Design the base that closes a micro servo and carries its circuit board. Measure from the centre of its upper rim, x lengthwise, depths downward, in mm.

The body above is 22.8 x 8.8 at the joint. Its two locating pegs, 0.7 long, enter at (-10.5, 3.5) and (10.5, -3.5). They are 2.1 rounds with their outer sides cut back to 0.85 inside the body's outline. Screws 1 x 8, with heads 1.9 across and 0.83 high, come from below at (10.5, 3.5) and (-10.5, -3.5), into holes 4.4 deep. A 7 mm motor at x 6.975 ends 3.0 down.

The board is 13 x 6.9 x 0.8, centred near x -3.9. Its corner by the screw at (-10.5, -3.5) is cut off at 45 degrees, 1.6 along each side. Fingers from the body hold it down, ending 1.5 below the rim. Allow 1.4 under most of it for components. It must not touch the motor.

A flat lead, three cores of 1.2 side by side, leaves through the -x end at the rim and may be tugged. We build 100,000 a year.

This is a shallow tray, 4.8 mm high, injection moulded in PA6-GF30 with 0.5 degree draft on its walls and screw bosses. The ledges, stops and screw holes are drawn straight; the mould should give them the same draft, at most 0.04 mm a side. The side walls are 0.8 mm, which leaves room for the 6.9 mm board.

Ledges carry the board with its upper face 1.7 mm below the rim, so the fingers clear it by 0.2 mm. Two stops with sloped lead-ins keep it away from the motor. They leave the middle open.

The floor is 0.8 mm, thickened to 1.2 mm at the ends behind the screw seats and the gate, except where the board's components need the depth. The seats are sunk 0.6 mm, so an 8 mm screw bites 3.8 mm into the body.

The lead's notch is 3.7 mm wide but only 1.0 mm high. It squeezes the 1.2 mm cores by 0.2 mm when the case closes. A sloped rim guides the board and pegs in.

The part in CadQuery (millimetres):

```python
"""Bottom cover. Heights count upward from its underside; the rim is at BOTTOM_H."""

import math
import cadquery as cq

LENGTH, WIDTH, CORNER_R, DRAFT = 23, 9, 1, 0.5
BOTTOM_H = 4.8
MIDDLE_H = 12.9
BASE_EDGE_R = 0.4
BASE_WALL = 0.8
INSIDE_R = 0.2
FLOOR, END_FLOOR, END_FLOOR_X, END_FLOOR_Y = 0.8, 1.2, 8.8, -1.5
LEAD_IN = 0.15
RIM_TAPER = 30
DIMPLE_X, DIMPLE_D, DIMPLE_H, GATE_D = 9.6, 1.7, 0.3, 0.8
NOTCH_W, NOTCH_H = 3.7, 1
SCREW_X, SCREW_Y, SCREW_SINK, SEAT_D = 10.5, 3.5, 0.6, 2.2
CLEAR_D = 1.1
BOSS_D = 2.1
BOTTOM_SCREWS = [(s * SCREW_X, s * SCREW_Y) for s in (-1, 1)]
BOARD_X = -3.9
BOARD_L = 13
BOARD_W = 6.9
BOARD_T = 0.8
BOARD_Z = 2.3
BOARD_PLAY = 0.2
LEDGE_XS = (-7.6, 1.2)
LEDGE_W = 0.8
LEDGE_REACH = 0.4
END_STOP_GAP = 4.8
BOARD_LEAD_IN = 0.3
SLOPE = math.tan(math.radians(DRAFT))
LOWER_SEAM_INSET = MIDDLE_H * SLOPE


def level(z):
    return cq.Workplane("XY", origin=(0, 0, z))


def case_outline(inset=0.0):
    """The plan of the case, drawn in from its size at the top of the body, MIDDLE_H above this cover."""
    return (
        cq.Sketch()
        .rect(LENGTH - 2 * inset, WIDTH - 2 * inset)
        .vertices()
        .fillet(max(CORNER_R - inset, 1.5 * INSIDE_R))
    )


def screw_seats(places):
    """Pockets for the screw heads, open toward their corners."""
    return (
        level(0)
        .pushPoints([(x + math.copysign(SEAT_D / 2, x), y + math.copysign(SEAT_D / 2, y)) for x, y in places])
        .rect(2 * SEAT_D, 2 * SEAT_D)
        .extrude(SCREW_SINK)
        .edges("|Z")
        .fillet(SEAT_D / 2)
    )


def board_stops():
    """Stops with lead-ins, which keep the board off the motor. The end wall takes a pull on the lead."""
    x = BOARD_X + BOARD_L / 2 + BOARD_PLAY + LEDGE_W / 2
    height = BOARD_Z + BOARD_T + BOARD_LEAD_IN - FLOOR
    gap = level(FLOOR).center(x, 0).rect(LEDGE_W, END_STOP_GAP).extrude(height)
    return (
        level(FLOOR)
        .center(x, 0)
        .rect(LEDGE_W, WIDTH)
        .extrude(height)
        .cut(gap)
        .edges(">Z and <X")
        .chamfer(BOARD_LEAD_IN)
    )


def board_room():
    """The hollow of the bottom cover, with the ledges and stops that hold the board."""
    room = (
        level(BOTTOM_H)
        .placeSketch(case_outline(LOWER_SEAM_INSET + BASE_WALL))
        .extrude(FLOOR - BOTTOM_H, taper=DRAFT)
        .faces("<Z")
        .edges()
        .fillet(INSIDE_R)
    )
    # lead-in for the board and the pegs
    rim = (
        level(BOTTOM_H)
        .placeSketch(case_outline(LOWER_SEAM_INSET + BASE_WALL - LEAD_IN))
        .extrude(-2 * LEAD_IN, taper=RIM_TAPER)
    )
    # a thicker floor behind the screw seats and the gate
    step = END_FLOOR - FLOOR
    end_floor = (
        level(FLOOR)
        .rect(LENGTH, WIDTH)
        .extrude(step)
        .cut(level(FLOOR).rect(2 * END_FLOOR_X, WIDTH).extrude(step))
        # but not under the board's large capacitor
        .cut(level(FLOOR).moveTo(-LENGTH, END_FLOOR_Y).rect(LENGTH, WIDTH, centered=False).extrude(step))
    )
    bosses = level(FLOOR).pushPoints(BOTTOM_SCREWS).circle(BOSS_D / 2).extrude(BOTTOM_H - FLOOR, taper=DRAFT)
    ledges = (
        level(FLOOR)
        .pushPoints([(x, s * BOARD_W / 2) for x in LEDGE_XS for s in (-1, 1)])
        .rect(LEDGE_W, 2 * LEDGE_REACH)
        .extrude(BOARD_Z - FLOOR)
    )
    return room.union(rim).cut(end_floor).cut(bosses).cut(ledges).cut(board_stops())


cover = (
    level(BOTTOM_H)
    .placeSketch(case_outline(LOWER_SEAM_INSET))
    .extrude(-BOTTOM_H, taper=DRAFT)
    .faces("<Z")
    .edges()
    .fillet(BASE_EDGE_R)
    .cut(board_room())
)

# the notch pinches the lead
notch = level(BOTTOM_H).center(-LENGTH / 2, 0).rect(4 * BASE_WALL, NOTCH_W).extrude(-NOTCH_H)
cover = cover.cut(notch)

cover = cover.cut(screw_seats(BOTTOM_SCREWS))
cover = cover.cut(level(0).pushPoints(BOTTOM_SCREWS).circle(CLEAR_D / 2).extrude(BOTTOM_H))

dimple = cq.Solid.makeCone(DIMPLE_D / 2, DIMPLE_D / 2 - DIMPLE_H, DIMPLE_H, pnt=cq.Vector(DIMPLE_X, 0, 0))
gate = level(0).center(DIMPLE_X, 0).circle(GATE_D / 2).extrude(DIMPLE_H)
cover = cover.cut(cq.Workplane(obj=dimple)).union(gate)

result = cover
```
